This piece closes the water tank of a robot vacuum's lift-out bin for good, and carries the bin's handle. The bin is moulded in clear PC. Use the rim's rear outer corner as datum, x forward, y inboard, heights from the rim. The tank's opening runs from x 2.3 to 97.7 and y 2.3 to 69.5, with 3.7 mm corners outboard. The dust lid begins at y 71.1, and the robot's lid closes 6.7 mm above the rim.

The handle turns on two 2 mm pins at y 64.5, height 4.2. The inner faces of its legs lie at x 9 and 91, each leg 4.1 mm thick and 7 mm wide. It folds flat outboard and must stop upright. Its bar, 59 mm from the pins, lifts 0.62 kg and may be pushed inboard with 10 N. A silicone plug for a 14 mm hole has a pull tab and, 37 mm from its middle, a tether eye. The owner should see the water level. 300,000 a year.

Seeing the water asks for a clear plastic, and permanent closing for one that welds to the bin, so I mould the cover in PC. The plate is 2 mm thick with a 3 mm lip that sits 0.1 mm inside the walls and centres it. A plate that met the rim flat would give ultrasonic welding nothing to melt first, and its seam couldn't be trusted to hold water. So the plate's underside has a 60° ridge 0.4 mm high all round, 0.7 mm from its inboard edge and 1.1 mm from the other three, over the middle of the rim. Melted, its 0.1 mm² section spreads over the 1.4 mm of rim at the inboard edge to a film of at most 0.07 mm.

The handle's stops decide the strength. Pushed with 10 N at 59 mm, the upright legs press on their stops only 2.2 mm above the pins: 590 / 2.2 / 2 = 134 N each. Acting 4.4 mm above the plate on a stop 8 mm wide and 4 mm thick, that bends it to 28 MPa. At 2 mm it would be 110 MPa, beyond PC's yield.

A lug inside each leg holds its pin in a 1.99 mm bore, which a slide cores from each side. Lugs and stops end 0.3 mm under the robot's lid, less the weld's film. Two dishes, 3 mm deep, let a finger under the handle's bar and the plug's tab. A short peg takes the tether. Without draft the lip, the filler's collar and bore and this peg could scuff or stick in the mould: each has 0.6°, which takes only 0.03 mm over 3 mm. The bore is narrowest at its top, where it grips the plug.

CAD program (CadQuery, mm):

```python
"""Tank cover. x points forward, y to the left, which is inboard, and z up; the rim's rear outer corner, the brief's datum, lies at (-82, -99.5, 72)."""

import math
import cadquery as cq

DRAFT = 0.6  # degrees, on the lugs, the stops, the lip, the filler and the tether's peg
SIDES = (1, -1)  # the way inward along x from the rear leg, and from the front leg
BIN_X0 = -82
BIN_X1 = 18
BIN_Y = 99.5
BIN_TOP = 72
BIN_WALL = 2.3
DIVIDER_Y = -29
DIVIDER_T = 2
FILL_AT = (-45, -65)
FILL_D = 14
KNUCKLE = 7
BIN_PIN = 2
BIN_PIN_SEAT = BIN_PIN - 0.01  # the knurl of the pin bites into it
HANDLE_X = (-73, 9)
HANDLE_Y = -35
HANDLE_Z = 76.2
HANDLE_L = 59
HANDLE_T = 4.2
HANDLE_STOP_T = 4


def slope(height, draft=DRAFT):
    return height * math.tan(math.radians(draft))


def level(x, y, z0, z1):
    """A workplane at z0 that faces z1."""
    return cq.Workplane(cq.Plane((x, y, z0), (1, 0, 0), (0, 0, 1 if z1 > z0 else -1)))


def prism(plan, z0, z1, draft=DRAFT):
    """A plan (x0, x1, far, near, radius of the far corners) at z0, extruded to z1 and narrowing on the way by its draft."""
    x0, x1, far, near, r = plan
    sketch = cq.Sketch().rect(x1 - x0, near - far).vertices("<Y" if z1 > z0 else ">Y").fillet(r)
    return level((x0 + x1) / 2, (far + near) / 2, z0, z1).placeSketch(sketch).extrude(abs(z1 - z0), taper=draft)


def stadium(length, width, x, y, z0, z1, draft):
    return level(x, y, z0, z1).slot2D(length, width).extrude(abs(z1 - z0), taper=draft)


def block(x0, x1, y0, y1, z0, z1, draft=DRAFT):
    return level((x0 + x1) / 2, (y0 + y1) / 2, z0, z1).rect(abs(x1 - x0), y1 - y0).extrude(z1 - z0, taper=draft)


def peg(d, z0, z1, x, y, draft=DRAFT):
    """A round feature from its root z0 to its tip z1, d across at the tip."""
    high = abs(z1 - z0)
    way = cq.Vector(0, 0, 1 if z1 > z0 else -1)
    return cq.Workplane(obj=cq.Solid.makeCone(d / 2 + slope(high, draft), d / 2, high, cq.Vector(x, y, z0), way))


BIN_COVER = 2
COVER_SEAM = DIVIDER_Y + 0.5
COVER_TOP = BIN_TOP + BIN_COVER
RIDGE_H = 0.4  # the ridge that the ultrasonic weld melts


def bin_mouth(inset=0):
    """The opening of the tank."""
    wall = BIN_WALL + inset
    return BIN_X0 + wall, BIN_X1 - wall, wall - BIN_Y, DIVIDER_Y - DIVIDER_T / 2 - inset, 6 - wall


def bin_cover(gap):
    """A plate on the bin's rim, with a lip that stands so far inside the walls."""
    plate = prism((BIN_X0, BIN_X1, -BIN_Y, COVER_SEAM - 0.1, 6), BIN_TOP, COVER_TOP, 0)
    lip = prism(bin_mouth(gap), BIN_TOP, BIN_TOP - 3).cut(prism(bin_mouth(gap + 1.3), BIN_TOP - 4, BIN_TOP + 1))
    return plate.union(lip)


def ridge_plan(grow):
    """What the middle of the weld's ridge encloses, grown by so much: 0.7 mm from the plate's inboard edge and 1.1 mm from the other three."""
    inset = 1.1 - grow
    return BIN_X0 + inset, BIN_X1 - inset, inset - BIN_Y, COVER_SEAM - 0.1 - 0.7 + grow, 6 - inset


def weld_ridge():
    """A 60 degree ridge under the plate, rooted 0.1 mm in it; its tip is 0.02 mm wide."""
    tip = BIN_TOP - RIDGE_H
    outer = prism(ridge_plan(0.01 + slope(RIDGE_H + 0.1, 30)), BIN_TOP + 0.1, tip, 30)
    return outer.cut(prism(ridge_plan(slope(0.1, 30) - 0.01), tip - 0.1, BIN_TOP + 0.2, 30))


PLUG_TAB, TETHER, TETHER_PEG = 20, 37, 3.2  # tab and tether eye from the plug's middle, and the peg's diameter

(x, y), r = FILL_AT, HANDLE_T / 2
dishes = [(17, 15, x - PLUG_TAB, y), (36, 14, sum(HANDLE_X) / 2, HANDLE_Y - HANDLE_L + 9)]  # let a finger under the plug's tab and under the handle

cover = (
    bin_cover(0.1)
    .union(weld_ridge())
    .union(peg(FILL_D + 4, BIN_TOP + 1, BIN_TOP - 2, x, y))
    .union(peg(TETHER_PEG, BIN_TOP + 1, COVER_TOP + 3, x + TETHER, y))
)
for a, b, u, v in dishes:
    cover = cover.union(stadium(a + 2.4, b + 2.4, u, v, BIN_TOP + 0.5, BIN_TOP - 2.7, 15))
cover = cover.cut(peg(FILL_D, BIN_TOP - 3, COVER_TOP + 1, x, y))
for a, b, u, v in dishes:
    cover = cover.cut(stadium(a, b, u, v, COVER_TOP, COVER_TOP - 3, 15))

for leg, way in zip(HANDLE_X, SIDES):  # a lug beside each of the handle's legs, and the stop that the leg meets when it is upright
    lug = block(leg + way * 0.1, leg + way * KNUCKLE, HANDLE_Y - r - 0.8, HANDLE_Y + r + 2, BIN_TOP + 1, HANDLE_Z + r + 0.1)
    stop = block(leg + way, leg - way * KNUCKLE, HANDLE_Y + r - 0.02, HANDLE_Y + r + HANDLE_STOP_T, BIN_TOP + 1, HANDLE_Z + r + 0.1)
    cover = cover.union(lug).union(stop)

for leg in HANDLE_X:
    pin = cq.Workplane("YZ", origin=(leg - KNUCKLE - 0.5, HANDLE_Y, HANDLE_Z)).circle(BIN_PIN_SEAT / 2).extrude(2 * KNUCKLE + 1)
    cover = cover.cut(pin)

result = cover
```
